To lift a dust bin out of a floor robot, the owner needs a handle that folds flat on the bin's cover and swings through 180°. It turns on two steel pins, 2 across and 10 long, in 2.2 holes of two lugs on the cover; near its inner end each pin is knurled to 2.2 over a length of 5.5, to grip in the handle; the lugs' inner faces are 92.6 apart, and the pins' axis lies 2.7 above the cover. Ahead of that axis the cover runs on for 42, with a finger dish 30 wide from 6 to 30, and a closed lid leaves 3.9 above the axis. A hurried pull may reach 30 N; 60,000 a year.

Folded, the handle has only 6.6 between cover and lid, so it is a flat bail 4 thick that lies directly on the cover. It is 92 wide, which leaves 0.3 to each lug, and reaches 36 ahead of the axis. The crossbar, 12 wide, lies partly over the dish, so a finger gets under it.

When the bail stands up, the pull bends the crossbar across its 12 mm depth. With 30 N in the middle of 85 mm, the stress is 30 x 85/4 divided by 96 mm³, or 6.6 MPa, which is little for ABS. Injection moulding makes it in one shot, with slides for the pin holes.

Round barrels, 4.4 across, hold the pressed-in pins over 7 mm of length. The underside is relieved beside them, so that the ends clear the cover as the handle turns.

The part in OpenSCAD (millimetres):

```openscad
// Bin handle. A flat bail that folds down on the cover; its pins lie on the x axis.

$fn = 96;
eps = 0.01;

SIDES = [1, -1];  // right, left
THIN = 2.0;
BIN_TOP = 63.5;
BIN_COVER_Z = BIN_TOP + 1;
HANDLE_Z = 69.2;
HANDLE_HALF = 46;
HANDLE_REACH = 36;
HANDLE_T = 4.4;
HANDLE_PIN = [2, 10];
HANDLE_GRIP = 7;

r = HANDLE_T / 2;
arm = HANDLE_GRIP;
under = BIN_COVER_Z + THIN - HANDLE_Z;

module oblong(x0, x1, y0, y1, corner = 0) {
    translate([x0, y0])
        if (corner > 0)
            offset(r = corner) offset(delta = -corner) square([x1 - x0, y1 - y0]);
        else
            square([x1 - x0, y1 - y0]);
}

module bail() {
    difference() {
        oblong(-HANDLE_HALF, HANDLE_HALF, -HANDLE_REACH, HANDLE_REACH, 10);
        oblong(arm - HANDLE_HALF, HANDLE_HALF - arm, -HANDLE_REACH, HANDLE_REACH - 12, 4);
        oblong(-99, 99, -99, 0);
    }
}

// A cylinder along x, centred on each arm
module on_arms(radius, length) {
    for (side = SIDES)
        translate([side * (HANDLE_HALF - arm / 2), 0, 0])
            rotate([0, 90, 0])
                cylinder(r = radius, h = length, center = true);
}

difference() {
    union() {
        difference() {
            translate([0, 0, under]) linear_extrude(4) bail();
            translate([0, 0, -HANDLE_T])
                linear_extrude(HANDLE_T - r + 0.3)
                    oblong(-99, 99, -1, r + 0.5);
        }
        on_arms(r, arm);
    }
    on_arms(HANDLE_PIN[0] / 2, arm + 2 * eps);
}
```
